A measuring machine for brake discs sets its probes on a lasting copy of the disc, and this part is the copy's friction ring. It must be 320 mm in diameter and 24 mm thick, with faces true enough to serve a machine that repeats to 1 µm. Probes touch both faces at radii of 110, 130 and 150 mm, and the rim 4 mm above the lower face. A separate hub, 170 mm in outside diameter, sits in the middle and must never shift. The ring rests on a fork between stops that leave 0.8 mm on the diameter, and is lifted and turned now and then for years. The shop's lathe turns only up to 300 mm. Fifteen are made a year.

The ring must keep its size and resist wear by the probes' tips, so I choose tool steel O1, hardened and ground all over.

At 320 mm it doesn't fit the lathe. The blank is plasma-cut oversize and milled round before hardening. Four 6.6 mm holes hold it on the mill. They lie on a 202 mm circle, so their edges reach a radius of 104.3 mm, 5.7 mm inside the innermost probe's track, and leave 12.7 mm of steel to the bore.

The bore is ground to 169.92 mm. The hub is pressed in with 0.08 mm of interference, so no screw can work loose or distort a face. The fit itself strains the ring, though: against the hub's 10 mm wall it presses with about 10 MPa, which swells the rim by 12 µm on the diameter and can tilt the faces. Both faces and the rim are therefore left oversize, and ground to size only once the hub is in. The ring weighs π/4 × (0.32² − 0.17²) × 0.024 × 7,850 = 10.9 kg.

CAD program (build123d, mm):

```python
"""Master ring."""

import math
from build123d import *

CENTRE = [(0, 0)]
CUT = Mode.SUBTRACT
CLEAR = {3: 3.4, 4: 4.5, 5: 5.5, 6: 6.6, 8: 9, 10: 11, 12: 13.5}


def circle(d, count, start=0, u=0, v=0):
    angles = [math.radians(start + 360 * k / count) for k in range(count)]
    return [(u + d / 2 * math.cos(a), v + d / 2 * math.sin(a)) for a in angles]


def plane_of(axis, a, b):
    return {"Z": Plane.XY.offset(min(a, b)), "X": Plane.YZ.offset(min(a, b)), "Y": Plane.XZ.offset(-max(a, b))}[axis]


def boss(d, a, b, points=CENTRE, axis="Z", mode=Mode.ADD):
    with BuildSketch(plane_of(axis, a, b)) as sketch:
        with Locations(*points):
            Circle(d / 2)
    extrude(sketch.sketch, abs(b - a), mode=mode)


def drill(d, a, b, points=CENTRE, axis="Z"):
    boss(d, a, b, points, axis, CUT)


DISC_D = 320
RING_T = 24
HAT_D = 170
MASTER_SEAT = HAT_D - 0.08
MASTER_CLAMP_HOLES = circle(202, 4, 45)

with BuildPart() as part:
    boss(DISC_D, 0, RING_T)
    drill(MASTER_SEAT, 0, RING_T)
    drill(CLEAR[6], 0, RING_T, MASTER_CLAMP_HOLES)  # hold it on the mill

result = part.part
```
